For a drone's left tailplane, design the moving rear part, 100 a year. Take the hinge axis as the datum and measure outward from the aircraft's middle. The space in the tailplane runs from 44.5 to 471.5 mm, and its rear wall stands 0.5 mm ahead of the axis. The tailplane is about 9 mm thick at the hinge, 8 at the outer end, and its outline ends 49 to 43 mm behind the axis. Three bought pin hinges sit at 95, 260 and 430, with knuckles 4.2 mm wide and round 3 mm leaves that reach 18 mm behind the axis. A pushrod's ball link, 6 mm wide, is centred at 57 mm, 16 mm above the axis, on an M2 insert 4 mm long that needs a 3 mm hole. The surface swings 25° each way, and a stalled servo pushes with 62 N. It flies in rain and sun.

At only 9 mm thick there is little to gain from a hollow, so I print it solid in PA12, horn included. A separate horn would need screws in a thin section.

Behind the hinge it carries on the tailplane's own profile to a 1.2 mm trailing edge. The nose is a V whose faces lean back 29° from the vertical, 4° more than the travel, so it never touches the tailplane's rear wall. It starts 0.5 mm behind the axis and leaves 1.5 mm at each end.

Each hinge has a 5.2 mm wide notch for its knuckle and a 3.2 mm hole, ending 22.5 behind the axis, for the bonded leaf and surplus adhesive.

The horn is a 4 mm plate beside the ball, 16 mm long at its root. It widens from the ball to the root, because the bending from the servo's 62 N grows that way. The root starts 6 mm behind the axis. From 4 mm the front edge would lean ahead of the V: with the elevator 25° up it would pass the tailplane's upper rear edge by only 0.1 mm, less than the print's tolerance, and could jam there. From 6 mm it passes by 1.2 mm, and the 62 N still bend the horn at only 6 MPa.

CAD program (CadQuery, mm):

```python
"""Elevator left, in the aircraft's axes: x outward from the middle, y aft, z up. The hinge axis lies at y = 1402, z = 308."""

import math
import cadquery as cq

TRAILING_EDGE = 1.2
TAILPLANE_Z = 308
TAILPLANE = [(10, 1200, 1451, 18), (42, 1226, 1451, 18), (100, 1258, 1450, 17.5), (160, 1273, 1449, 16.5), (300, 1288, 1447, 14.5),
             (456, 1301, 1445, 12), (485, 1314, 1446, 10.5), (505, 1336, 1448, 8.5), (520, 1368, 1451, 6), (528, 1402, 1454, 4), (532, 1436, 1457, 2)]
ELEVATOR_Y, ELEVATOR_START, ELEVATOR_END, ELEVATOR_HINGES = 1402, 46, 470, (95, 260, 430)
ELEVATOR_SERVO, TAIL_ARM, HINGE_GAP, BEVEL = (66, 1294, TAILPLANE_Z), 16, 0.5, 29
ARM_LIFT = 3
ARM_THICK = 3
BALL_WIDTH = 6
HORN_THICK = 4
HINGE_D = 3
HINGE_LEAF = 22
HINGE_NOTCH = (5.2, 7.6)


def through(rows, x):
    """The row at x, on smooth curves that never overshoot the given rows."""
    steps = [b[0] - a[0] for a, b in zip(rows, rows[1:])]
    rates = [[(v - u) / h for u, v in zip(a, b)] for a, b, h in zip(rows, rows[1:], steps)]
    k = max([0] + [i for i in range(len(steps)) if rows[i][0] <= x])

    def slope(i):
        if i in (0, len(steps)):
            return rates[max(i - 1, 0)]
        return [2 * p * q / (p + q) if p * q > 0 else 0 for p, q in zip(rates[i - 1], rates[i])]

    t, h = (x - rows[k][0]) / steps[k], steps[k]
    return [(1 + 2 * t) * (1 - t) ** 2 * a + t * (1 - t) ** 2 * h * p + t * t * (3 - 2 * t) * b + t * t * (t - 1) * h * q
            for a, b, p, q in zip(rows[k], rows[k + 1], slope(k), slope(k + 1))]


def stations(rows, step):
    places = [rows[0][0]]
    for a, b in zip(rows, rows[1:]):
        count = math.ceil((b[0] - a[0]) / step)
        places += [a[0] + (b[0] - a[0]) * (k + 1) / count for k in range(count)]
    return places


def spread(a, b, count):
    return [a + (b - a) * k / (count - 1) for k in range(count)]


def naca(s):
    """Half the thickness of a four-digit section one thick, at s squared of the chord."""
    return 5 * (0.2969 * s - 0.126 * s ** 2 - 0.3516 * s ** 4 + 0.2843 * s ** 6 - 0.1036 * s ** 8)


def foil_body(rows):
    """A symmetric tail surface."""
    wires = []
    for span in stations(rows, 30):
        _, le, te, thick = through(rows, span)
        side = [(le + (te - le) * s * s, thick * naca(s) + (TRAILING_EDGE / 2) * s * s) for s in spread(0, 1, 13)]
        upper = [cq.Vector(span, y, TAILPLANE_Z + t) for y, t in side]
        lower = [cq.Vector(span, y, TAILPLANE_Z - t) for y, t in side[::-1]]
        wires.append(cq.Wire.assembleEdges([
            cq.Edge.makeSpline(upper, parameters=spread(0, 1, 13)),
            cq.Edge.makeLine(upper[-1], lower[0]),
            cq.Edge.makeSpline(lower, parameters=spread(0, 1, 13)),
        ]))
    return cq.Workplane(obj=cq.Solid.makeLoft(wires))


BALL_LIFT = ARM_LIFT + ARM_THICK + BALL_WIDTH / 2


def hinge_seats(body):
    """Notches for the knuckles and holes for the leaves."""
    origin, places = (0, ELEVATOR_Y, TAILPLANE_Z), [(x, 0) for x in ELEVATOR_HINGES]
    notches = cq.Workplane("XY", origin=origin).pushPoints(places).box(*HINGE_NOTCH, 24)
    leaves = cq.Workplane("XZ", origin=origin).pushPoints(places).circle((HINGE_D + 0.2) / 2).extrude(-(HINGE_LEAF + 0.5))
    return body.cut(notches).cut(leaves)


def horn(root, arm):
    """A control horn from the surface, between two distances aft of the hinge, out to the eye under the ball."""
    start = ELEVATOR_SERVO[0] - BALL_LIFT + BALL_WIDTH / 2
    return (
        cq.Workplane("YZ", origin=(start, ELEVATOR_Y, TAILPLANE_Z + arm))
        .circle(3.8)
        .extrude(HORN_THICK)
        .polyline([(-2.7, -2.7), (root[0], -arm), (root[1], -arm), (2.7, 2.7)])
        .close()
        .extrude(HORN_THICK)
        .moveTo(0, 0)
        .circle(3 / 2)
        .cutBlind(HORN_THICK)
    )


def bevelled(start, end):
    """What lies aft of the hinge between two places along it, with a V-shaped nose."""
    rise = 30 * math.tan(math.radians(BEVEL))
    return (
        cq.Workplane("YZ", origin=(start, ELEVATOR_Y, TAILPLANE_Z))
        .polyline([(HINGE_GAP, 0), (HINGE_GAP + rise, -30), (200, -30), (200, 30), (HINGE_GAP + rise, 30)])
        .close()
        .extrude(end - start)
    )


def make_elevator_left():
    elevator = foil_body(TAILPLANE).intersect(bevelled(ELEVATOR_START, ELEVATOR_END))
    elevator = hinge_seats(elevator)
    return elevator.union(horn((6, 22), TAIL_ARM))  # far enough aft to clear the tailplane's upper rear edge at 25 degrees up


result = make_elevator_left()
```
